A robot's upper arm hangs from a rotary motor, and this part joins the two. 200 a year, indoors. The origin is on the motor's axis at its output face; z points up into the motor, x across the arm, y backwards.

The output has a 46 mm pilot that stands 2 mm out, and six M6 threads on a 37 mm circle, with two of them on the y axis. A cable comes down its 11 mm bore. The arm's two side plates have their inner faces at x ±36. At z −6 each has M4 screw holes at y −10, 0 and 10, and 6.05 mm dowel holes at y ±19.

The motor twists with up to 113 N m about z, and the elbow adds up to 144 N m about x. The elbow's drive slants past behind, so at z −12 stay ahead of y 30.

Twist and bending both leave through the two side plates, so I use a solid 7075 block that spans them: 72 × 52 × 12 mm, milled. The pilot recess, outline and vertical holes come from above.

Dowels take the load, so the M4 screws only have to clamp. Twist gives 113/0.072 = 1.57 kN a side, or 785 N a dowel. The elbow's 144 N m, shared by two sides over a 38 mm dowel spacing, gives 1.9 kN a dowel. At right angles the two make 2.1 kN, or 73 MPa of shear in a 6 mm pin, which is low for hardened steel.

Twelve millimetres leaves 4 mm above and below the M4 threads in the ends. Those threads are 10 mm deep, and their drilled holes stop about 5 mm short of the nearest M6 hole.

The back edge ends at y 25, which clears the elbow's drive by 5 mm. The M6 heads bear on the flat underside, with 10 mm of metal under them.

CAD program (OpenSCAD, mm):

```openscad
// Arm block. The origin here is on the motor's axis, 152 mm above its output face, which lies at z = -152; the axes point as in the brief.

$fn = 96;
eps = 0.01;

PITCH = 0.7;      // M4
CLEARANCE = 6.6;  // M6
PRESS = 0.02;

// The motor's output
LENGTH = 100;
OUTPUT = 46;
OUTPUT_CIRCLE = 37;
OUTPUT_COUNT = 6;
TUBE = 13;

PILOT = 2;  // the output ring stands this far into its link
DOWEL = 6;
DOWEL_LENGTH = 14;
DOWEL_PROUD = 6;
YAW_BASE_Z = -52;
BRACKET_T = 12;
YAW_FACE_Z = YAW_BASE_Z - LENGTH;
ARM_IN = 36;
ARM_BLOCK_SCREWS = [-10, 0, 10];
ARM_BLOCK_DOWELS = [-19, 19];
ARM_BLOCK_SCREW = 4;
ARM_BLOCK_SCREW_DEPTH = 10;

// Reamed under size for an m6 dowel pin.
function press_hole(pin) = pin - max(0.0025 * pin, PRESS);

module oblong(u0, u1, v0, v1, radius) {
    offset(r = radius) offset(delta = -radius)
        translate([u0, v0]) square([u1 - u0, v1 - v0]);
}

// A hole down along -z from the origin.
module bore(across, depth) {
    translate([0, 0, -depth]) cylinder(d = across, h = depth + eps);
}

module tapped(size, depth) {
    bore(size, depth);
    bore(size - PITCH, depth + 2 * PITCH);
}

// The pilot recess, bolt circle and cable hole of a link on an output.
module output_face() {
    translate([0, 0, YAW_FACE_Z]) bore(OUTPUT, PILOT);
    translate([0, 0, YAW_FACE_Z - BRACKET_T - eps]) {
        cylinder(d = TUBE - 2, h = BRACKET_T + 2 * eps);
        for (k = [0 : OUTPUT_COUNT - 1])
            rotate([0, 0, (k + 0.5) * 360 / OUTPUT_COUNT])
                translate([OUTPUT_CIRCLE / 2, 0, 0])
                    cylinder(d = CLEARANCE, h = BRACKET_T - PILOT + 2 * eps);
    }
}

// Places on both ends of the block, with +z outwards.
module side_spots(points) {
    for (side = [0, 1], y = points)
        mirror([side, 0, 0])
            translate([ARM_IN, y, YAW_FACE_Z - BRACKET_T / 2])
                rotate([0, 90, 0]) children();
}

difference() {
    translate([0, 0, YAW_FACE_Z - BRACKET_T])
        linear_extrude(height = BRACKET_T)
            oblong(-ARM_IN, ARM_IN, -27, 25, 2);
    output_face();
    side_spots(ARM_BLOCK_SCREWS) tapped(ARM_BLOCK_SCREW, ARM_BLOCK_SCREW_DEPTH);
    side_spots(ARM_BLOCK_DOWELS) bore(press_hole(DOWEL), DOWEL_LENGTH - DOWEL_PROUD + 2);
}
```
